This cover closes the front upper part of a flooded underwater vehicle's hull. It slides off forwards for service. Positions in mm: x from the midline, y aft of the front posts, z above ground.

- Lower shell: rim at z 315, 372 wide from y 310 aft, closing to a nose at about y 26.
- Tail cover: begins at y 730.
- M5 threads inside the flanks, 9 above the rim, at y 375, 485, 595 and 705.
- An 8 mm upright rod at x −20.35, y 322 passes through the roof and stays in place during removal.
- Overhead: the frame at z 574; behind y 650, fittings that reach down to z 539.
- Floats inside reach z 495 within 68 of the midline.
- A lead with a 26 mm plug leaves the starboard nose near y 126, z 402.
- Trapped air must escape.
- Sun, seawater and knocks; 4 yearly, with no matched mould.

A large curved skin at four a year, without a matched mould, points to sheet formed over a single raised tool. ASA stands the sun without paint. The finished wall is 4 mm, and the sides have 3 degrees of draft so that the shell lifts off the tool. Forming draws 372 mm of sheet out to about 620 round the section, which leaves 0.6 of its thickness, so the sheet starts at 7 mm. It is blown up before the tool rises, so that roof and sides thin alike. Water fills both sides, so the skin carries no depth pressure.

The roof rises to about z 536 at the rear, between the floats and the frame.

The fixed rod decides the main cut: an 11.1 mm slot runs from y 322 to the rear edge and is open there, so the shell can slide forward off the rod.

Eight 5.5 mm holes take the seam screws, drilled in a jig after trimming. A 28 mm hole in the starboard nose passes the plug. Two 8 mm vents on the back, at y 400 and 700, release air. A 7 mm hole in the tip of the nose, at z 322, lets water in. The trimmed edges leave 1.2 mm of joint at the seam and at the tail cover.

The model, in build123d:

```python
"""Upper shell."""

import functools
import math
from bisect import bisect
from itertools import accumulate
from build123d import *

SIDES = (1, -1)  # port, starboard
CLEAR = {3: 3.4, 4: 4.5, 5: 5.5, 6: 6.6, 8: 9, 10: 11, 12: 13}
POST = 31.75
POST_Y = (0, 1314)
DECK_Z = 118
LEG_Y = (446, 880)
ARCH_D = 15.875
ARCH_Y = (POST_Y[0] + (POST + ARCH_D) / 2, 540, LEG_Y[1], POST_Y[1] - (POST + ARCH_D) / 2)
SPINE_T = 12.7
LUG = (28, 25.4, 12.7)
TIE_AT = (-(SPINE_T + LUG[0]) / 2, 322)
STAY_Y = 700
STAY_Z = 566
STAY_SLOPE = 35
STAY_RISE = 24
FOIL_T = 25.4
KEEL_T = 7.94
KEEL_Z = DECK_Z + FOIL_T
SEAM_Z, SEAM_GAP, BELLY_Z, WALL, DRAFT = 315, 1.2, KEEL_Z + KEEL_T, 4, 3
COVER_Y = 730  # the upper half is parted here, so that it slides out of the cage fore and aft
TIE_SLOT_W = 11.113
NOSE_Y, NOSE_FULLNESS, STERN_Y, HULL_HALF = 70, 2.3, 1500, 186
HULL_ROWS = [  # y, half width, back, belly, fullness above and below the seam
    (310, HULL_HALF, 510, 145, 2.3, 3.3),
    (450, HULL_HALF, 520, 145, 2.3, 3.6),
    (800, HULL_HALF, 540, 145, 2.3, 4.0),
    (1080, HULL_HALF, 555, 145, 2.5, 4.0),
    (1200, 183, 560, 198, 2.7, 3.2),
    (1350, 176, 562, 260, 2.9, 2.6)]
SNOUT_Y, SNOUT_LONG, SNOUT_HALF, SNOUT_UP, SNOUT_DOWN, SNOUT_BLEND = 26, 104, 114, 128, 110, 32  # the dome in the middle of the nose
BROWS = [((84, 185, 466), (96, 150, 100), 16), ((0, 300, 505), (56, 330, 100), -8)]  # centre, reach, height: two bulges above it, the valley between them
RIBS, SPOTS, RIB_SPREAD = 96, 40, 2.5  # the ribs of the loft stand so much wider apart behind the nose
NOSE_HOLE_Z = 322
NOSE_HOLE_D = 7
VENT_Y, VENT_D = (400, 700, 1000, 1300), 8  # air leaves along the back
FLOOD_D = 50
PORT_D = 50
BOOT_AT = (0, 126, 402)
BOOT_HOLE = 28
GROMMET_HOLE = 23
STRIP_Y = 705
STRIP_LEAN = {1: 4, -1: 3}
STRIP_SCREWS, STRIP_ROW, STRIP_CROWN = [STRIP_Y + k * 110 for k in range(-3, 4)], 9, {1: 0.1, -1: 0}
SHELF_Z = 388
CAMERA_AT, CAMERA_DIP = (0, 192, 264), 60


def sin(degrees):
    return math.sin(math.radians(degrees))


def cos(degrees):
    return math.cos(math.radians(degrees))


def facing(origin, way):
    return Location(Plane(origin, z_dir=way))


STAY_L = (STAY_Z - BELLY_Z - STAY_RISE) / sin(STAY_SLOPE)  # length of a wire stay that runs from the frame down behind this cover; only a hole in the lower shell needs it
STAY = Location(Plane((0, STAY_Y, STAY_Z), x_dir=(1, 0, 0), z_dir=(0, cos(STAY_SLOPE), -sin(STAY_SLOPE))))  # z runs down the stay


def stations():
    """Rows from nose to stern, closer in the nose, on curves that pass through HULL_ROWS and close in a dome at each end."""
    def dome(row, tip, power=2):
        y, half, back, belly, *full = row
        return [(tip + (y - tip) * (1 - (1 - f ** power) ** (1 / power)), half * f, SEAM_Z + (back - SEAM_Z) * f, SEAM_Z + (belly - SEAM_Z) * f, *(2 + (n - 2) * f for n in full))
                for f in (0.08, 0.2, 0.3, 0.4, 0.5, 0.6, 0.7, 0.8, 0.87, 0.93, 0.97, 0.99)]
    rows = dome(HULL_ROWS[0], NOSE_Y, NOSE_FULLNESS) + HULL_ROWS + dome(HULL_ROWS[-1], STERN_Y)[::-1]
    steps = [math.hypot(b[0] - a[0], max(abs(v - u) for u, v in zip(a[1:4], b[1:4]))) for a, b in zip(rows, rows[1:])]
    rates = [[(v - u) / h for u, v in zip(a, b)] for a, b, h in zip(rows, rows[1:], steps)]
    slopes = [rates[0], *([2 * p * q / (p + q) if p * q > 0 else 0 for p, q in zip(a, b)] for a, b in zip(rates, rates[1:])), rates[-1]]
    marks = list(accumulate((1 + (RIB_SPREAD - 1) * min(max(i / 12 - 2.2, 0), 1) for i in range(RIBS - 1)), initial=0))
    out = []
    for mark in marks:
        s, k = mark * sum(steps) / marks[-1], 0
        while k < len(steps) - 1 and s > steps[k]:
            s, k = s - steps[k], k + 1
        t, h = s / steps[k], steps[k]
        out.append([(1 + 2 * t) * (1 - t) ** 2 * a + t * (1 - t) ** 2 * h * p + t * t * (3 - 2 * t) * b + t * t * (t - 1) * h * q
                    for a, b, p, q in zip(rows[k], rows[k + 1], slopes[k], slopes[k + 1])])
    return out


def rib(y, half, high, power):
    """Evenly spaced points of a half section, from rim to rim."""
    lean = math.tan(math.radians(DRAFT)) * abs(high)
    turns = [k * math.pi / 400 for k in range(401)]
    rise = [math.sin(t) ** (2 / power) if 0 < k < 400 else 0 for k, t in enumerate(turns)]
    fine = [Vector((half - lean * r) * math.copysign(abs(math.cos(t)) ** (2 / power), math.cos(t)), y, SEAM_Z + high * r) for t, r in zip(turns, rise)]
    run = [0, *accumulate((b - a).length for a, b in zip(fine, fine[1:]))]
    spots = [(bisect(run, s := run[-1] * k / SPOTS) - 1, s) for k in range(1, SPOTS)]
    return [fine[0], *(fine[i] + (fine[i + 1] - fine[i]) * ((s - run[i]) / (run[i + 1] - run[i])) for i, s in spots), fine[-1]]


def shifted(ribs, side, by):
    """The ribs with each point moved outward, square to the skin, by by(point). The rim stays in the seam and the end ribs flat."""
    out = []
    for i, row in enumerate(ribs):
        ahead, behind, new = ribs[max(i - 1, 0)], ribs[min(i + 1, RIBS - 1)], []
        for j, p in enumerate(row):
            across = row[min(j + 1, SPOTS)] - row[max(j - 1, 0)]
            q = p + (behind[j] - ahead[j]).cross(across).normalized() * side * by(p)
            new.append(Vector(q.X, q.Y, SEAM_Z) if j in (0, SPOTS) else q)
        out.append([Vector(q.X, new[0].Y, q.Z) for q in new] if i in (0, RIBS - 1) else new)
    return out


def hump(*spans):
    return max(1 - sum(s * s for s in spans), 0) ** 2


@functools.cache
def hull_ribs(side):
    """The outside of the upper (1) or lower (-1) shell."""
    def snout(p):
        reach = math.hypot(p.X / SNOUT_HALF, (p.Z - SEAM_Z) / (SNOUT_UP if side > 0 else SNOUT_DOWN))
        depth = reach ** 2 / 2 + reach ** 6 / 3
        proud = p.Y - SNOUT_Y - SNOUT_LONG * depth if p.Y < HULL_ROWS[0][0] else -SNOUT_BLEND
        return Vector(0, -max(proud, 0) - max(SNOUT_BLEND - abs(proud), 0) ** 3 / (6 * SNOUT_BLEND ** 2), 0)

    def brows(p):
        return sum(high * hump((x - cx) / a, (p.Y - cy) / b, (p.Z - cz) / c) for (cx, cy, cz), (a, b, c), high in BROWS for x in ((p.X, -p.X) if cx else (p.X,)))
    ribs = [rib(y, half, (back if side > 0 else belly) - SEAM_Z, full[side < 0]) for y, half, back, belly, *full in stations()]
    return shifted([[p + snout(p) for p in row] for row in ribs], side, brows)


def inner_ribs(side):
    outer = hull_ribs(side)
    nose, *middle, stern = shifted(outer, side, lambda p: -WALL)
    return [[Vector(p.X, outer[0][0].Y + WALL, p.Z) for p in nose], *middle, [Vector(p.X, outer[-1][0].Y - WALL, p.Z) for p in stern]]


def curve(row):
    return Edge.make_spline(row, parameters=list(range(len(row))))


@functools.cache
def hull_body(side, inset=0):
    """Half of the hull as a solid; with inset, the room inside it, which runs on past the seam."""
    ribs = [[row[0] * 2 - row[1], *row, row[-1] * 2 - row[-2]] for row in (inner_ribs if inset else hull_ribs)(side)]
    with BuildPart() as body:
        add(Solid.make_loft([Wire([curve(row), Edge.make_line(row[-1], row[0])]) for row in ribs]))
        if not inset:
            split(bisect_by=Plane.XY.offset(SEAM_Z + side * SEAM_GAP / 2), keep=Keep.TOP if side > 0 else Keep.BOTTOM)
        if side < 0:
            split(bisect_by=Plane.XY.offset(BELLY_Z + inset), keep=Keep.TOP)
    return body.part


@functools.cache
def on_skin(start, way):
    """Where a line from inside the hull leaves the skin: a place whose z points square out of it."""
    ray = Axis(start, way)
    hits = [hit for side in SIDES for hit in hull_body(side).faces().sort_by(SortBy.AREA)[-1].find_intersection_points(ray)]
    point, normal = max(hits, key=lambda hit: (hit[0] - ray.position).dot(ray.direction))
    return facing(point, normal if normal.dot(ray.direction) > 0 else -normal)


def outboard(side, x, y, z):
    """A place whose x points outboard."""
    return Pos(side * x, y, z) * Rot(0, 0, 90 - 90 * side)


def strip_screw(half, y):
    """A screw's place on the seam strip's face, for the upper (1) or lower (-1) shell."""
    lean = STRIP_LEAN[half]
    return facing((-STRIP_ROW * sin(lean), y - STRIP_Y, half * STRIP_ROW * cos(lean)), (cos(lean), 0, half * sin(lean)))


STRIPS = [outboard(side, HULL_HALF - WALL, STRIP_Y, SEAM_Z) for side in SIDES]
SEAM_SCREWS = {half: [strip * strip_screw(half, y) * Pos(0, 0, WALL + STRIP_CROWN[half]) for strip in STRIPS for y in STRIP_SCREWS] for half in SIDES}


def grommets():
    """Where the leads pass the skin: tow cable, transponder, port lamp, starboard lamp."""
    return [on_skin(BOOT_AT, (-1, 0, 0)), on_skin((0, ARCH_Y[3], 440), (1, 0, 0)), *(on_skin((0, 490, 200), (side, 0, 0)) for side in SIDES)]


def on_back(x, y):
    return on_skin((x, y, 400), (0, 0, 1))


def skin_holes(half):
    """Diameter and place of each hole in the curved skin of a shell."""
    screws = [(CLEAR[5], place) for place in SEAM_SCREWS[half]]
    if half > 0:
        return [*screws, *zip((BOOT_HOLE, GROMMET_HOLE), grommets()), (NOSE_HOLE_D, facing((0, hull_ribs(1)[0][0].Y, NOSE_HOLE_Z), (0, -1, 0))),
                *((VENT_D, on_back(0, y)) for y in VENT_Y)]
    return [*screws, *((GROMMET_HOLE, place) for place in grommets()[2:]), (PORT_D, on_skin(CAMERA_AT, (0, -cos(CAMERA_DIP), -sin(CAMERA_DIP)))),
            (FLOOD_D, on_skin(tuple((STAY * Pos(0, 0, STAY_L / 2)).position), tuple(Plane(STAY).z_dir)))]


def hole_cutters(holes):
    return [place * Solid.make_cylinder(d / 2, 4 * WALL + 8, Plane.XY.offset(-4 * WALL)) for d, place in holes]


def slot_cutter(x, ends, width, z):
    """A slot along the vehicle, from z upward."""
    with BuildPart() as cutter:
        with BuildSketch(Plane.XY.offset(z)), Locations((x, sum(ends) / 2)):
            SlotCenterToCenter(ends[1] - ends[0], width, rotation=90)
        extrude(amount=SEAM_Z - BELLY_Z)
    return cutter.part


@functools.cache
def upper_half():
    room, holes = hull_body(1, WALL), hole_cutters(skin_holes(1))
    with BuildPart() as shell:
        add(hull_body(1))
        add(room, mode=Mode.SUBTRACT)
        add(holes, mode=Mode.SUBTRACT)
    return shell.part


way = -1
cutters = [slot_cutter(TIE_AT[0], (TIE_AT[1], COVER_Y + TIE_SLOT_W), TIE_SLOT_W, SHELF_Z)]

whole = upper_half()
with BuildPart() as shell:
    add(whole)
    split(bisect_by=Plane((0, COVER_Y + way * SEAM_GAP / 2, 0), z_dir=(0, way, 0)))
    add(cutters, mode=Mode.SUBTRACT)

result = shell.part
```
